This piece is the fixed half of a hydraulic vane drive at an exoskeleton's knee, and the lower end of its thigh. Measure from the knee axis, with 0 degrees up the thigh and 90 to the front. The rotor has a 28 mm hub and one vane, 18 mm thick and 69.9 mm over its tip circle, that sweeps from 105 to 226 degrees. A 38 mm shoulder on the hub reaches 46 degrees to each side of the vane's middle. A 3.5 mm horseshoe seal must part the two chambers. End plates of 96 mm close both faces, 25 mm apart, with twelve M5 on an 84 mm circle from 0 degrees and 4 mm dowels at 75 and 285. The thigh tube's flange sits 102 mm up, on four M5 at 38 by 28 mm. It also carries an ISO 10372 size 01 valve with M6 hose ports, a 32 by 40 mm circuit board and, 55 mm up, a sensor bracket on two M3, on one face in the left leg and on the other in the right. Oil reaches 207 bar, torque 226 N m; in a blow, a relief valve in the lock block under the valve holds them to 240 bar and about 310 N m. Four are needed a year.

Four a year at 207 bar call for milling from solid, here 7075 plate worked from both sides, hard anodised and polished where seals run. The ring has a 70 mm bore. Through a screw hole 7.5 mm of its 13 mm wall is left, so the hoop stress in a blow, at 240 bar, is 24 · 35 / 7.5 = 112 MPa.

The abutment stands at 0 degrees, outside the vane's sweep and in line with the neck. Two 6 mm galleries can then run straight down the neck into a 7 mm wide port on each side of it. The seal's groove runs round the abutment and leaves its core whole. The chamber's flat ends lie 1 degree beyond the sweep and stop the vane's whole flank.

The neck is 46 by 36 mm and blends into the ring by 20 mm radii. Valve and board sit on opposite sides of it, so neither lengthens it.

The model, in CadQuery:

```python
"""Knee housing. z is the knee axis, x points up the thigh and y to the front."""

import math
import cadquery as cq

KNEE_MAX = 121
OVERRUN = 1  # from the end of a range to its stop
BARREL_D = 96
CHAMBER_D, HUB_D, VANE_W, VANE_T = 70, 28, 25, 18
ABUTMENT = (16, 13)  # width at its root and at the hub
CUSHION_D = 38
VANE_FILLET = 5.2
KNEE_VANE = -75
PORT_SLOT, PORT_END, PORT_PAST = 7, 32.5, 2  # a port's width, its outer end, and its floor beyond the stator's middle
RUN_GAP, SLOT_W = 0.05, 4.3
SEAL_WALL = 2.5
SEAL_BED = 3.4
BOLT_R = 42
BOLT_ANGLES, DOWEL_ANGLES = range(0, 360, 30), (75, 285)
NECK_L, NECK_W, NECK_T, NECK_START, NECK_BLEND = 102, 46, 36, 43, 20
VALVE_AT, NODE_AT, BRACKET_AT, BRACKET_PITCH = 72, 79, 55, 9
GALLERY_Y = 11.5
GALLERY_L = 74
PLUG = (7, 7.5)
FLANGE_PITCH = (38, 28)
PORT_R, PORT_D, VALVE_PITCH = 6.1, 3, (23.8, 26.2)  # the screws' pitch along A-B and along P-T
VALVE_PIN = 2
VALVE_PIN_AT = (-7.1, 7.1)
SIDE_PORT = 5.3
NODE_HOLES = [(6, 16), (-6, -16)]
PITCH = {2.5: 0.45, 3: 0.5, 4: 0.7, 5: 0.8, 6: 1, 8: 1.25, 10: 1.5}
CLEAR = {2.5: 2.9, 3: 3.4, 4: 4.5, 5: 5.5, 6: 6.6, 8: 9}
POINT = math.tan(math.radians(20)) / 2  # a 140 degree drill's point, per mm of diameter
BOTH = (1, -1)


def level(z):
    """A workplane across the knee axis at this height."""
    return cq.Workplane("XY", origin=(0, 0, z))


def polar(radius, angle):
    return radius * math.cos(math.radians(angle)), radius * math.sin(math.radians(angle))


def hole(body, places, d, depth, bore=None):
    """Drilled holes. places: a workplane with points, its normal out of the metal; bore: a thread's or a reamed fit's (diameter, depth)."""
    profile = [(0, -depth - d * POINT), (d / 2, -depth)]
    if bore:
        wide, deep = bore
        profile += [(d / 2, -deep), (wide / 2, -deep), (wide / 2, 0.5)]
    else:
        profile += [(d / 2, 0.5)]
    profile += [(0, 0.5)]
    tool = cq.Workplane("XZ").polyline(profile).close().revolve(360, (0, 0, 0), (0, 1, 0)).val()
    return body.cut(places.eachpoint(lambda loc: tool.moved(loc), True))


def tapped(body, places, d, depth):
    pitch = PITCH[d]
    return hole(body, places, d - pitch, depth + 2.5 * pitch, bore=(d, depth))


def reamed(body, places, d, depth):
    return hole(body, places, d - 0.2, depth + 1, bore=(d, depth))


def oil_way(body, places, depth, plug=PLUG):
    """A drilling that an expander plug closes."""
    body = hole(body, places, plug[0] - 1, depth)
    return hole(body, places, *plug)


def seal_groove(reach, z, height):
    return level(z).center(reach / 2, 0).slot2D(reach, SLOT_W).extrude(height)


def on_circle(edge, radius):
    return abs(math.hypot(edge.Center().x, edge.Center().y) - radius) < 0.01


def chamber(low, high):
    """What the vane sweeps between these angles: the two flat ends are the joint's stops. The oil comes round the hub from the abutment, at +x."""
    passage = CUSHION_D / 2 + RUN_GAP
    bottom = -NECK_T / 2

    # the flat ends lie half a vane outside the two angles
    x0, y0 = polar(VANE_T / 2, low - 90)
    x1, y1 = polar(VANE_T / 2, high + 90)
    dx0, dy0 = polar(CHAMBER_D, low)
    dx1, dy1 = polar(CHAMBER_D, high)
    swept = (
        level(bottom)
        .polyline([
            (x0, y0),
            (x0 + dx0, y0 + dy0),
            polar(2 * CHAMBER_D, (low + high) / 2),
            (x1 + dx1, y1 + dy1),
            (x1, y1),
        ])
        .close()
        .extrude(NECK_T)
        .intersect(level(bottom).circle(CHAMBER_D / 2).extrude(NECK_T))
    )
    abutment = (
        level(bottom)
        .polyline([
            (HUB_D / 2 - 3, -ABUTMENT[1] / 2),
            (passage + 1, -ABUTMENT[0] / 2),
            (passage + 1, ABUTMENT[0] / 2),
            (HUB_D / 2 - 3, ABUTMENT[1] / 2),
        ])
        .close()
        .extrude(NECK_T)
    )
    space = level(bottom).circle(passage).extrude(NECK_T).union(swept).cut(abutment)
    space = (
        space.edges("|Z")
        .filter(lambda e: on_circle(e, passage) and abs(e.Center().y) > ABUTMENT[0] / 2)
        .fillet(VANE_FILLET + 0.3)
    )
    space = space.edges("|Z").filter(lambda e: on_circle(e, CHAMBER_D / 2)).fillet(2.6)
    space = (
        space.edges("|Z")
        .filter(lambda e: on_circle(e, passage) and e.Center().x > 0 and abs(e.Center().y) < ABUTMENT[0] / 2)
        .fillet(2.6)
    )
    return (
        space
        .union(level(bottom).circle(HUB_D / 2 + RUN_GAP).extrude(NECK_T))
        .union(seal_groove(HUB_D / 2 + SEAL_BED, bottom, NECK_T))
    )


def stator_chamber(body, low, high):
    """The drive's chamber. The seal's groove runs round the abutment and leaves its core whole; each face has one port."""
    body = body.cut(chamber(low - OVERRUN, high + OVERRUN))
    for k in BOTH:
        body = body.cut(seal_groove(CHAMBER_D / 2 + 0.2, k * (VANE_W / 2 - SEAL_WALL), k * NECK_T))
        body = body.cut(
            level(-k * PORT_PAST)
            .center(PORT_END / 2, k * GALLERY_Y)
            .slot2D(PORT_END, PORT_SLOT)
            .extrude(k * NECK_T)
        )
    return body


def stator_holes(body):
    face = level(VANE_W / 2)
    body = hole(body, face.pushPoints([polar(BOLT_R, a) for a in BOLT_ANGLES]), CLEAR[5], VANE_W + 0.5)
    return reamed(body, face.pushPoints([polar(BOLT_R, a) for a in DOWEL_ANGLES]), 4, VANE_W + 0.5)


NECK_PAD = cq.Plane(origin=(VALVE_AT, NECK_W / 2, 0), xDir=(0, 0, 1), normal=(0, 1, 0))
NECK_NODE = cq.Plane(origin=(NODE_AT, -NECK_W / 2, 0), xDir=(0, 0, 1), normal=(0, -1, 0))
NECK_END = cq.Plane(origin=(NECK_L, 0, 0), xDir=(0, 1, 0), normal=(1, 0, 0))
NECK_SIDES = {k: cq.Plane(origin=(0, 0, k * NECK_T / 2), xDir=(1, 0, 0), normal=(0, 0, k)) for k in BOTH}
NECK_GALLERIES = [(k * GALLERY_Y, k * PORT_R) for k in BOTH]
BRACKET_HOLES = [(BRACKET_AT, k * BRACKET_PITCH / 2) for k in BOTH]


def valve_pad(body):
    """ISO 10372 size 01: four M4, the locating pin's hole, P at +y and T at -y, each with a drilling to an M6 port on the neck's side."""
    body = tapped(body, cq.Workplane(NECK_PAD).rarray(*VALVE_PITCH, 2, 2), 4, 9)
    body = hole(body, cq.Workplane(NECK_PAD).pushPoints([VALVE_PIN_AT]), VALVE_PIN + 0.5, VALVE_PIN + 0.5)
    body = hole(body, cq.Workplane(NECK_PAD).pushPoints([(0, k * PORT_R) for k in BOTH]), PORT_D, NECK_W / 2)
    for k in BOTH:
        port = cq.Workplane(NECK_SIDES[k]).pushPoints([(VALVE_AT + k * SIDE_PORT, 0)])
        body = tapped(body, port, 6, 7)
        body = hole(body, port, PORT_D + 0.5, NECK_T / 2)
    return body


KNEE_ARM = 180
low = KNEE_ARM + KNEE_VANE
high = KNEE_ARM + KNEE_VANE + KNEE_MAX

part = (
    level(-NECK_T / 2)
    .circle(BARREL_D / 2)
    .extrude(NECK_T)
    .union(level(-NECK_T / 2).center(NECK_L / 2, 0).rect(NECK_L, NECK_W).extrude(NECK_T))
)
part = part.edges("|Z").edges("<X").fillet(NECK_BLEND)
part = part.faces("<Z or >Z").edges("not >X").chamfer(1.5)
for k in BOTH:
    part = part.cut(
        level(k * VANE_W / 2)
        .circle(BARREL_D / 2 + 0.3)
        .extrude(k * NECK_T)
        .union(
            level(k * VANE_W / 2)
            .center(NECK_START - BARREL_D, 0)
            .rect(2 * BARREL_D, 2 * BARREL_D)
            .extrude(k * NECK_T)
        )
    )
part = stator_chamber(part, low, high)
part = stator_holes(part)
for k in BOTH:
    part = tapped(part, cq.Workplane(NECK_SIDES[k]).pushPoints(BRACKET_HOLES), 3, 8.5)
part = oil_way(part, cq.Workplane(NECK_END).pushPoints(NECK_GALLERIES), GALLERY_L)  # to both sides of the abutment
for k in BOTH:
    part = hole(part, cq.Workplane(NECK_PAD).pushPoints([(k * PORT_R, 0)]), PORT_D, NECK_W / 2 - k * GALLERY_Y)
part = valve_pad(part)
part = tapped(part, cq.Workplane(NECK_END).rarray(*FLANGE_PITCH, 2, 2), 5, 11)
part = tapped(part, cq.Workplane(NECK_NODE).pushPoints(NODE_HOLES), 2.5, 4.2)

result = part
```
